A barrier gate's gear motor needs the main half of its gearbox housing, 10,000 a year. It holds grease, carries the motor and takes 80 N m into the gate's frame. With the motor axis as origin and heights from the joint with the cover:

- **Bearings:** 19 x 6 mm at (16.5, 17.3), near face 25.5 high; 32 x 9 at (44.9, -2), 24.1 high, loaded with 1.7 kN; 47 x 9 at (92.5, 0), 29.5 high, loaded with 2 kN, with a 40 x 4 shaft seal from 40 to 44.
- **Motor:** 73 mm spigot, 2 mm long, and four M6 screws on a 94 mm circle, seated 38 high. Its 12 mm shaft passes into the gearbox through a 20 x 1.5 mm O-ring, which the spigot's face presses.
- **Gate:** six M6 screws at x = -21.5, 54.5 and 130.5, y = ±38, whose tips reach 30 high.
- **Cover:** four M6 screws at x = -5.5 and 119.5, y = ±38.
- **Sensor bracket:** six M4 behind the last shaft, four on a 53 mm circle about its axis and two at x = 58.5 and 126.5, y = 0.

The largest wheel is 77.4 mm across.

Three bearing bosses, ribs and ten screw columns in one shell suit die casting at this volume. A380 is cast with 4 mm walls, then milled and bored from both sides.

The room is 83.5 mm wide at the joint, which clears the 77.4 mm wheel. Screw columns stand outside it, so grease cannot follow the screws. The gate's columns are cored 8 mm wide up to 18 mm, where the threads begin; screws that reach 30 mm then grip 12 mm of aluminium. The motor's threads are blind, in bosses that hang from the ceiling.

Bearing seats are bored from the joint side, 0.3 mm deeper than the bearings need, for end play. Bosses have 3 mm walls and are tied together by 14 mm bridges. Two reamed 3.98 mm holes, 179 mm apart, hold dowels that align the cover. A web of only 2 mm parts the middle bearing's relief from the motor recess.

The part in build123d (millimetres):

```python
"""Body."""

import functools
import math
from build123d import *

CASE_W, CASE_R, OUTPUT_X = 91.5, 7, 92.5
CASE_L = OUTPUT_X + CASE_W
VALLEY_Z = 36
SEAT_Z = 38
PAD_Z = 46
BODY_DRAFT = 1
EDGE_R = 1
WALL_DRAFT = 1.5
CORE_DRAFT = 2
WALL = 4
RIB_T = 3
ROOM_R = 2
ROOT_R = 0.8
STOCK = 0.5
CEILING_Z = 32
PAD_CEILING_Z = 42
LUG_Z = 29
BRIDGE_W = 14
WEB_X, SENSOR_BOSS_D, SENSOR_BOSS_Z, LIGHTENING_W, LIGHTENING_L, LIGHTENING_X = 43.5, 8, 36, 4.5, 26, 52.5
COLUMN_R = 6
DOWEL_BOSS_R = 4
BOSS_WALL = 3
HOLE_PITCH = 76
OPENING_D = 32.5
ROW_Y = (-HOLE_PITCH / 2, HOLE_PITCH / 2)
MOUNTS = [(OUTPUT_X + k * HOLE_PITCH / 2, y) for k in (-3, -1, 1) for y in ROW_Y]
BLIND_MOUNTS, PAD_MOUNTS = MOUNTS[:2], MOUNTS[2:]
COLUMN_BORE, THREAD_Z = 8, (18, 27)  # the columns are cored up to their threads, which begin at one height in all six mounts
SPARE_HOLES = [(x, y) for x in ROW_Y for y in ROW_Y]
COVER_SCREW_X = (-5.5, 119.5)
COVER_SCREWS = [(x, y) for x in COVER_SCREW_X for y in ROW_Y]
SENSOR_R, SENSOR_FAR = 26.5, 34
SENSOR_HOLES = [(OUTPUT_X + x, y) for x, y in ((-SENSOR_FAR, 0), (-SENSOR_R, 0), (0, SENSOR_R), (SENSOR_R, 0), (SENSOR_FAR, 0), (0, -SENSOR_R))]
DOWEL_D, DOWEL_L, DOWEL_FIT, DOWEL_DEPTH, DOWEL_X, DOWEL_Y = 4, 22, 0.02, 9.5, 41, 19  # they guide the cover before it meets a bearing
DOWEL_HOLE_Z = (DOWEL_DEPTH - DOWEL_L - 1, DOWEL_DEPTH + 1)
DOWELS = [(-DOWEL_X, DOWEL_Y), (OUTPUT_X + DOWEL_X, -DOWEL_Y)]
BLIND_THREADS = ((BLIND_MOUNTS + COVER_SCREWS[:2], THREAD_Z[0]), (COVER_SCREWS[2:], THREAD_Z[1]))
RIB_ENDS = PAD_MOUNTS[:2] + COVER_SCREWS[2:]
PITCH = {3: 0.5, 4: 0.7, 5: 0.8, 6: 1, 10: 1.5}  # ISO 261 coarse threads
CASE_THREAD, SPARE_THREAD, SENSOR_THREAD, CORED = 13, 5, 5, 0.4  # thread depths, and what the tap drill takes from a cored hole
LEAD_IN, COUNTERSINK = 0.4, 0.3
MODULES, PINION_TEETH, WHEEL_TEETH = (0.9, 0.8, 1.25), (7, 13, 15), (39, 70, 60)
HELIX = (30, -15, 10)
CENTRES = [m / math.cos(math.radians(b)) * (p + w) / 2 for m, b, p, w in zip(MODULES, HELIX, PINION_TEETH, WHEEL_TEETH)]
SECOND_Y = -2
MOTOR_AT, SECOND_AT, OUTPUT_AT = (0, 0), (OUTPUT_X - math.sqrt(CENTRES[2] ** 2 - SECOND_Y**2), SECOND_Y), (OUTPUT_X, 0)
SECOND_R = math.hypot(*SECOND_AT)
FIRST_BEARS = math.asin(SECOND_Y / SECOND_R) + math.acos((CENTRES[0] ** 2 + SECOND_R**2 - CENTRES[1] ** 2) / (2 * CENTRES[0] * SECOND_R))
FIRST_AT = (CENTRES[0] * math.cos(FIRST_BEARS), CENTRES[0] * math.sin(FIRST_BEARS))
B607 = (7, 19, 6)
B6002 = (15, 32, 9)
B6906 = (30, 47, 9)
FIRST_BEARING_Z = (-15, 25.5)
SECOND_BEARING_Z = (-16.5, 24.1)
OUTPUT_BEARING_Z = (-14, 29.5)
SHAFT_PLAY = 0.3  # end play by the seats' depths, of which the gasket takes up to 0.12 as it sets
STAND_OUT, RELIEF, RELIEF_D = 0.5, 0.4, (15, 26)  # the bearings stand out of their bosses, and the floors clear their inner rings
SEAT_FIT = 0.01
GEAR_SHAFTS = [(FIRST_AT, B607, FIRST_BEARING_Z), (SECOND_AT, B6002, SECOND_BEARING_Z), (OUTPUT_AT, B6906, OUTPUT_BEARING_Z)]
BODY_SEATS = [(at, outside + SEAT_FIT, z + STAND_OUT, z + width + SHAFT_PLAY) for at, (_, outside, width), (_, z) in GEAR_SHAFTS]
LAND_D = 29.95
OUTPUT_SEAL, OUTPUT_SEAL_Z = (LAND_D, 40, 4), (-18.5, 40)
BODY_SEAL_SEAT = (OUTPUT_AT, OUTPUT_SEAL[1], BODY_SEATS[2][3], OUTPUT_SEAL_Z[1] + OUTPUT_SEAL[2])
BOLT_CIRCLE = 94
SPIGOT_D = 73
SPIGOT_H = 2
SPIGOT_Z = SEAT_Z - SPIGOT_H
FLANGE_SCREWS = [(x * BOLT_CIRCLE / math.sqrt(8), y * BOLT_CIRCLE / math.sqrt(8)) for x, y in ((-1, -1), (-1, 1), (1, 1), (1, -1))]
RECESS_Z = SPIGOT_Z - 0.2
PINION_HOLE_D = 16
FLANGE_THREAD, FLANGE_BOSS_D, FLANGE_BOSS_Z = 11, 11, 21.5  # blind, so that no grease follows the screws
O_RING, O_GROOVE_W, O_GROOVE_DEPTH = (20, 1.5), 2, 1  # squeezed 20% by the face of the motor's spigot
UPRIGHT = (Align.CENTER, Align.CENTER, Align.MIN)


def level(z):
    return Plane.XY.offset(z)


def turned(outline):
    """A solid of revolution about Z, from its corners (radius, height)."""
    with BuildPart() as part:
        with BuildSketch(Plane.XZ):
            Polygon(*outline, align=None)
        revolve(axis=Axis.Z)
    return part.part


def cone(d, start, end, draft=CORE_DRAFT):
    """A cast boss or core pin: d across at start, narrowing by its draft toward end."""
    return turned([(0, start), (d / 2, start), (d / 2 - abs(end - start) * math.tan(math.radians(draft)), end), (0, end)])


def bore(d, mouth, floor, lead_in=LEAD_IN):
    """A flat-bottomed hole from the height mouth to the height floor, with a chamfer at its mouth."""
    way = math.copysign(1, floor - mouth)
    rim = [(d / 2 + lead_in, mouth), (d / 2, mouth + way * lead_in)] if lead_in else [(d / 2, mouth)]
    return turned([(0, mouth), *rim, (d / 2, floor), (0, floor)])


def drilled_depth(size, thread):
    return thread + 2.5 * PITCH[size]


def tapped(size, mouth, thread, way, countersink=0):
    """A blind metric thread at its major diameter, with the tap drill's run-on and point."""
    core, deep = (size - PITCH[size]) / 2, drilled_depth(size, thread)
    rim = [(size / 2 + countersink, 0), (size / 2, countersink)] if countersink else [(size / 2, 0)]
    outline = [(0, 0), *rim, (size / 2, thread), (core, thread), (core, deep), (0, deep + core * math.tan(math.radians(20)))]
    return turned([(r, mouth + way * depth) for r, depth in outline])


def drill(tool, places):
    with Locations(*places):
        add(tool, mode=Mode.SUBTRACT)


@functools.cache
def room_outline():
    """The inside of the case at the joint, round the columns of its screws and dowels."""
    with BuildSketch() as outline:
        with Locations((OUTPUT_X / 2, 0)):
            Rectangle(CASE_L - 2 * WALL, CASE_W - 2 * WALL)
        with Locations(*[(x, y + math.copysign(WALL, y)) for x, y in MOUNTS + COVER_SCREWS]):
            SlotCenterToCenter(2 * WALL, 2 * COLUMN_R, rotation=90, mode=Mode.SUBTRACT)
        with Locations(*DOWELS):
            Circle(DOWEL_BOSS_R, mode=Mode.SUBTRACT)
        # columns that stand close together are joined by a web
        x0, x1 = COVER_SCREWS[2][0], OUTPUT_X + CASE_W / 2
        with Locations(*[((x0 + x1) / 2, y) for y in ROW_Y]):
            Rectangle(x1 - x0, 2 * COLUMN_R, mode=Mode.SUBTRACT)
        fillet(corners(outline), ROOM_R)
    return outline.sketch


def corners(sketch):
    """The vertices of a sketch at which its outline has a kink."""
    edges = sketch.edges()
    ways = lambda v: [e.tangent_at(end) for e in edges for end in (0, 1) if (e @ end - Vector(v)).length < 1e-5]
    return [v for v in sketch.vertices() if ways(v)[0].cross(ways(v)[1]).length > 0.01]


def edges_at(part, z):
    return part.edges().filter_by(Plane.XY).filter_by_position(Axis.Z, z - 0.01, z + 0.01)


def rib(start, end, root, top, thickness=RIB_T):
    """A cast rib between two places, from the height root to its crest at top."""
    run = Vector(*end) - Vector(*start)
    spread, half = abs(top - root) * math.tan(math.radians(CORE_DRAFT)), thickness / 2
    with BuildPart() as part:
        with BuildSketch(Plane(start, x_dir=Vector(0, 0, 1).cross(run), z_dir=run)):
            Polygon((-half - spread, root), (half + spread, root), (half, top), (-half, top), align=None)
        extrude(amount=run.length, dir=run.normalized())
    return part.part


def boss(d, root, top):
    """A cast boss, d across at its top."""
    return cone(d + 2 * abs(top - root) * math.tan(math.radians(CORE_DRAFT)), root, top)


def core_pin(size, mouth, end):
    """The cored lead of a tapped hole."""
    return cone(size - PITCH[size] - CORED, mouth, end, WALL_DRAFT)


@functools.cache
def body_skin():
    """The outside of the body as cast: a motor seat and a higher pad, with a valley between them."""
    with BuildPart() as skin:
        for x, length, top in ((OUTPUT_X / 2, CASE_L, VALLEY_Z), (0, CASE_W, SEAT_Z + STOCK), (OUTPUT_X, CASE_W, PAD_Z)):
            with BuildSketch(level(-STOCK)):
                with Locations((x, 0)):
                    RectangleRounded(length, CASE_W, CASE_R)
            extrude(amount=top + STOCK, taper=BODY_DRAFT)
        fillet(skin.edges().group_by(Axis.Z)[-1], EDGE_R)
        drill(cone(SPIGOT_D - 2 * STOCK, SEAT_Z + STOCK, RECESS_Z + STOCK), [MOTOR_AT])
        drill(core_pin(6, PAD_Z, PAD_Z - CASE_THREAD), PAD_MOUNTS)
        drill(core_pin(6, SEAT_Z + STOCK, SEAT_Z - FLANGE_THREAD - 2), FLANGE_SCREWS)
        drill(core_pin(5, SEAT_Z + STOCK, SEAT_Z - SPARE_THREAD - 1), SPARE_HOLES)
        drill(core_pin(4, PAD_Z, PAD_Z - SENSOR_THREAD - 1), SENSOR_HOLES)
    return skin.part


@functools.cache
def body_casting():
    with BuildPart() as core:
        with BuildSketch(level(-STOCK)):
            add(room_outline())
        extrude(amount=PAD_CEILING_Z + STOCK, taper=WALL_DRAFT)
        with BuildSketch(level(CEILING_Z)):
            Rectangle(2 * (OUTPUT_X - CASE_W / 2 + WALL), 2 * CASE_W)
        extrude(amount=PAD_Z - CEILING_Z, taper=-CORE_DRAFT, mode=Mode.SUBTRACT)
        # lugs for the motor's screws, tied to the nearest column or rib
        inside = BOLT_CIRCLE / math.sqrt(8) - COLUMN_R
        with BuildSketch(level(LUG_Z)):
            for x0, x1 in ((-CASE_W, MOUNTS[0][0]), (inside, WEB_X + RIB_T / 2 + 0.5)):
                with Locations(*[((x0 + x1) / 2, side * (inside + CASE_W / 4)) for side in (-1, 1)]):
                    RectangleRounded(x1 - x0, CASE_W / 2, COLUMN_R - 1)
        extrude(amount=CEILING_Z + 1 - LUG_Z, taper=-CORE_DRAFT, mode=Mode.SUBTRACT)
        drill(boss(FLANGE_BOSS_D, CEILING_Z, FLANGE_BOSS_Z), FLANGE_SCREWS)
        for screw, mount in zip(FLANGE_SCREWS, BLIND_MOUNTS):
            add(rib(screw, mount, CEILING_Z, FLANGE_BOSS_Z + 1, 2 * RIB_T), mode=Mode.SUBTRACT)
        # bearing bosses, tied to the walls by ribs
        for at, d, mouth, _ in BODY_SEATS:
            drill(boss(d + 2 * BOSS_WALL, PAD_Z, mouth), [at])
        drill(boss(SENSOR_BOSS_D, PAD_Z, SENSOR_BOSS_Z), SENSOR_HOLES)
        add(rib(FIRST_AT, SECOND_AT, CEILING_Z + 1, LUG_Z - 2, BRIDGE_W), mode=Mode.SUBTRACT)
        add(rib(SECOND_AT, OUTPUT_AT, PAD_Z, CEILING_Z + 1, BRIDGE_W), mode=Mode.SUBTRACT)
        for corner in RIB_ENDS:
            add(rib(OUTPUT_AT, corner, PAD_Z, CEILING_Z + 2), mode=Mode.SUBTRACT)
        add(rib((WEB_X, -CASE_W / 2), (WEB_X, CASE_W / 2), CEILING_Z + 1, LUG_Z - 1), mode=Mode.SUBTRACT)
        fillet(edges_at(core, CEILING_Z).filter_by_position(Axis.X, -CASE_W, WEB_X) + edges_at(core, PAD_CEILING_Z), ROOT_R)
    with BuildPart() as casting:
        add(body_skin())
        add(core.part, mode=Mode.SUBTRACT)
        for at, d, mouth, floor in BODY_SEATS:
            drill(cone(d - STOCK, mouth, floor - STOCK), [at])
        # the step up to the pad is cored out behind the second layshaft's seat
        with BuildSketch(level(CEILING_Z)):
            with Locations((LIGHTENING_X, SECOND_Y)):
                SlotOverall(LIGHTENING_L, LIGHTENING_W, rotation=90)
        extrude(amount=PAD_CEILING_Z - CEILING_Z, taper=CORE_DRAFT, mode=Mode.SUBTRACT)
        drill(cone(OUTPUT_SEAL[1] - STOCK, OUTPUT_SEAL_Z[1] - 3, OUTPUT_SEAL_Z[1] + OUTPUT_SEAL[2] - STOCK), [OUTPUT_AT])
        drill(cone(OPENING_D - STOCK, PAD_CEILING_Z, PAD_Z), [OUTPUT_AT])
        drill(cone(PINION_HOLE_D, CEILING_Z - 1, SEAT_Z), [MOTOR_AT])
        drill(cone(COLUMN_BORE, -STOCK, THREAD_Z[0], WALL_DRAFT), PAD_MOUNTS)
        drill(core_pin(6, THREAD_Z[0], THREAD_Z[0] + CASE_THREAD), PAD_MOUNTS)
        for places, z in BLIND_THREADS:
            drill(cone(COLUMN_BORE, -STOCK, z, WALL_DRAFT), places)
            drill(core_pin(6, z, z + CASE_THREAD + 2), places)
    return casting.part


with BuildPart() as body:
    add(body_casting())
    # joint face and motor seat
    with Locations((OUTPUT_X / 2, 0, -STOCK)):
        Box(2 * CASE_L, 2 * CASE_W, STOCK, align=UPRIGHT, mode=Mode.SUBTRACT)
    with Locations((0, 0, SEAT_Z)):
        Box(CASE_W, CASE_W, STOCK, align=UPRIGHT, mode=Mode.SUBTRACT)
    drill(bore(SPIGOT_D, SEAT_Z, RECESS_Z), [MOTOR_AT])
    with BuildSketch(level(RECESS_Z)):  # the O-ring's groove
        Circle((sum(O_RING) + O_GROOVE_W) / 2)
        Circle((sum(O_RING) - O_GROOVE_W) / 2, mode=Mode.SUBTRACT)
    extrude(amount=-O_GROOVE_DEPTH, mode=Mode.SUBTRACT)
    # bearing and seal seats
    for at, d, mouth, floor in [*BODY_SEATS, BODY_SEAL_SEAT]:
        drill(bore(d, mouth, floor), [at])
    for (at, _, _, floor), d in zip(BODY_SEATS, RELIEF_D):
        drill(bore(d, floor, floor + RELIEF, 0), [at])
    drill(bore(OPENING_D, PAD_CEILING_Z, PAD_Z, 0), [OUTPUT_AT])
    # holes in the joint face
    for places, z in BLIND_THREADS:
        drill(tapped(6, z, CASE_THREAD, 1), places)
    drill(bore(6, THREAD_Z[0], THREAD_Z[0] + CASE_THREAD, 0), PAD_MOUNTS)
    drill(bore(DOWEL_D - DOWEL_FIT, 0, DOWEL_HOLE_Z[1]), DOWELS)
    # holes in seat and pad
    drill(tapped(6, SEAT_Z, FLANGE_THREAD, -1), FLANGE_SCREWS)
    drill(tapped(5, SEAT_Z, SPARE_THREAD, -1), SPARE_HOLES)
    drill(bore(6 - PITCH[6], PAD_Z, THREAD_Z[0], 0), PAD_MOUNTS)
    drill(bore(6, PAD_Z, PAD_Z - CASE_THREAD, COUNTERSINK), PAD_MOUNTS)
    drill(tapped(4, PAD_Z, SENSOR_THREAD, -1, COUNTERSINK), SENSOR_HOLES)

result = body.part
```
